- The alternator of a generator set ends in a small magnet generator, whose rotor turns at 1,800 rpm. This part closes the housing over it.
- A technician works beside the running set. A 12 mm finger must not reach the rotor.
- Housing: a flat ring face, 202 mm outside and 172 mm inside, with four M5 threads on a 186 mm circle at 45 degrees to the vertical.
- Inside, the winding ends 15 mm behind that face and the rotor's bolt head 18.6 mm behind it.
- Three leads leave through a rubber grommet. Its groove is 20 mm across and 2 mm wide. Seen from outside, its centre lies 64 mm from the shaft's axis, to the left and 22.5 degrees above the horizontal.
- Cooling air that may be damp and dusty flows past.
- Needed: 1,000 a year.

Nothing has to pass through here except three leads, so the cover is a plain closed disc. Its only large hole is filled by the grommet, and no finger gets in.

It is laser cut from DC01 sheet and powder coated against the damp air. The grommet's groove sets the thickness at 2 mm. At that gauge the disc stays flat enough over the 172 mm opening without a rim or a rib, and so needs no bending.

The diameter is 202 mm, flush with the housing, so no edge stands out. Four holes of 5.5 mm on the 186 mm circle leave 4.2 mm of metal toward the opening and 5.2 mm toward the rim.

The grommet's hole is 20 mm and sits straight in front of the place where the leads leave the winding. The grommet also keeps them off the cut edge.

The part in CadQuery (millimetres):

```python
"""Pilot cover."""

import math
import cadquery as cq

T = 2
LEAD_ANGLE = 157.5
GROMMET_HOLE = 20


def sin(degrees):
    return math.sin(math.radians(degrees))


def cos(degrees):
    return math.cos(math.radians(degrees))


def ring_of(d, count, start=0):
    return [(d / 2 * cos(start + 360 * k / count), d / 2 * sin(start + 360 * k / count)) for k in range(count)]


PILOT_LEAD = ring_of(128, 1, LEAD_ANGLE)[0]
CLEARANCE = {3: 3.4, 4: 4.5, 5: 5.5, 6: 6.6, 8: 9, 10: 11, 12: 13.5}
PILOT_SCREWS = ring_of(186, 4, 180 / 4)

result = (
    cq.Workplane("XY")
    .circle(202 / 2)
    .extrude(T)
    .faces(">Z")
    .workplane(origin=(0, 0, T))
    .pushPoints(PILOT_SCREWS)
    .hole(CLEARANCE[5])
    .pushPoints([PILOT_LEAD])
    .hole(GROMMET_HOLE)
)
```
